If a drive runs away, this part has to stop a palletizing robot's arm before iron meets iron. Two go on each machine, on flat seats on the turret, 150 and 165 mm ahead of the shoulder axis. Each seat has a central M12 hole, tapped 24 mm deep. With the arm at its normal limit, the face that strikes is 51 to 52 mm above the seat, and it must not touch in normal use.

With the drive's power cut, the harder blow brings 3.3 kJ. After 22 mm of travel other castings collide. Keep the force under 200 kN, as the seat and the reducer behind the arm can't take more, and don't throw the arm back. A fitter should be able to swap the part with a hand tool after a hit. The surroundings are dusty, at room temperature. Make 400 a year.

Energy over travel gives the least possible force: 3,300 J / 0.022 m = 150 kN. The limit is 200 kN, so the force has to be nearly constant. A spring or rubber block would peak at twice the mean and push back. A soft metal cup that crushes does neither.

Aluminium 1050-H14 folds without cracking. I assume a flow stress of 130 MPa, to be confirmed by crushing a sample. With 55 mm outside and a 36 mm bore, the wall is 1,358 mm² and gives 177 kN. It then needs 3,300 / 177 = 19 mm of the 22.

The cup is 50 mm high, which leaves at least 1 mm to the striking face. Its 6 mm floor has a 13.5 mm hole for one M12 screw. The head ends 18 mm above the seat, and the crushed cup is still 28 mm high, so the screw is never hit.

It is turned from bar in one simple shape.

The part in build123d (millimetres):

```python
"""Buffer. z = 0 on its seat. The wall bulges as it crushes; the screw's head lies below the end of the stroke"""

import math
from dataclasses import dataclass
from build123d import *

LEAD_IN = 1
BUFFER = 55
BUFFER_H = 50
BUFFER_BORE, BUFFER_FLOOR, BUFFER_THREAD = 36, 6, (12, 24)
PITCH = {3: 0.5, 4: 0.7, 5: 0.8, 6: 1, 8: 1.25, 10: 1.5, 12: 1.75, 16: 2, 20: 2.5, 24: 2}      # M24 is fine
CLEAR = {3: 3.4, 4: 4.5, 5: 5.5, 6: 6.6, 8: 9, 10: 11, 12: 13.5, 16: 17.5, 20: 22}


def contour(*points):
    """A closed outline. A third number breaks that corner: a chamfer if positive, a radius if negative."""
    corners, edges = [], []
    for k, point in enumerate(points):
        here, size = Vector(*point[:2]), point[2] if len(point) > 2 else 0
        back, on = ((Vector(*points[(k + step) % len(points)][:2]) - here).normalized() for step in (-1, 1))
        half = math.radians(back.get_angle(on)) / 2
        leg = size if size >= 0 else -size / math.tan(half)
        corners.append((here + back * leg, here + on * leg, here + (back + on).normalized() * -size * (1 / math.sin(half) - 1), size))
    for (start, end, middle, size), following in zip(corners, corners[1:] + corners[:1]):
        if size:
            edges.append(Edge.make_line(start, end) if size > 0 else Edge.make_three_point_arc(start, middle, end))
        edges.append(Edge.make_line(end, following[0]))
    return Wire(edges)


def half_section(*points):
    """The half section of a turned shape about z, from points of radius and height."""
    return Plane.XZ * Face(contour(*points))


@dataclass(frozen=True)
class Holes:
    """A hole pattern; each place has z pointing out of the face."""
    places: list
    d: float
    depth: float
    kind: str = "through"      # through, reamed, dowel, tapped or tapped through
    sink: tuple = ()           # counterbore: diameter, depth; countersink: diameter alone
    way: float = 0             # how deep it is drilled, if it runs on as a passage

    @property
    def drill(self):
        return self.d - PITCH[self.d] if "tapped" in self.kind else self.d

    @property
    def drill_depth(self):
        return self.way or self.depth + {"tapped": 2.5 * PITCH.get(self.d, 0), "dowel": 1}.get(self.kind, 0)

    @property
    def cutter(self):
        r, core, floor = self.d / 2, self.drill / 2, -self.drill_depth
        top = [(0, 1), (r, 1)]
        if self.sink:
            wide = self.sink[0] / 2
            top = [(0, 1), (wide, 1), *([(wide, -self.sink[1]), (r, -self.sink[1])] if len(self.sink) > 1 else [(wide, 0), (r, r - wide)])]
        end = [(r, -self.depth), (0, -self.depth)]
        if self.kind in ("tapped", "dowel"):
            end = [*([(r, -self.depth), (core, -self.depth)] if core < r else []), (core, floor), (0, floor - 0.6 * core)]
        return Solid.revolve(half_section(*top, *end), 360, Axis.Z)

    def seats(self, place=Location(), lift=0):
        return [place * spot * Pos(0, 0, lift) for spot in self.places]

    def threads(self):
        return [{"male": False, "d": self.d, "pitch": PITCH[self.d], "from": tuple(p.position), "to": tuple((p * Pos(0, 0, -self.depth)).position)}
                for p in self.places]


def top(z):
    return Pos(0, 0, z)


def cut(shape, *places):
    with Locations(*places or [Location()]):
        add(shape, mode=Mode.SUBTRACT)


def drill(*patterns):
    for holes in patterns:
        cut(holes.cutter, *holes.places)


def buffer_blank(d):
    with BuildPart() as p:
        revolve(half_section((0, 0), (d / 2, 0, LEAD_IN), (d / 2, BUFFER_H, LEAD_IN), (BUFFER_BORE / 2, BUFFER_H, LEAD_IN), (BUFFER_BORE / 2, BUFFER_FLOOR),
                             (0, BUFFER_FLOOR)), Axis.Z)
    return p.part


d = BUFFER

with BuildPart() as p:
    add(buffer_blank(d))
    drill(Holes([top(BUFFER_FLOOR)], CLEAR[BUFFER_THREAD[0]], BUFFER_FLOOR))

result = p.part
```
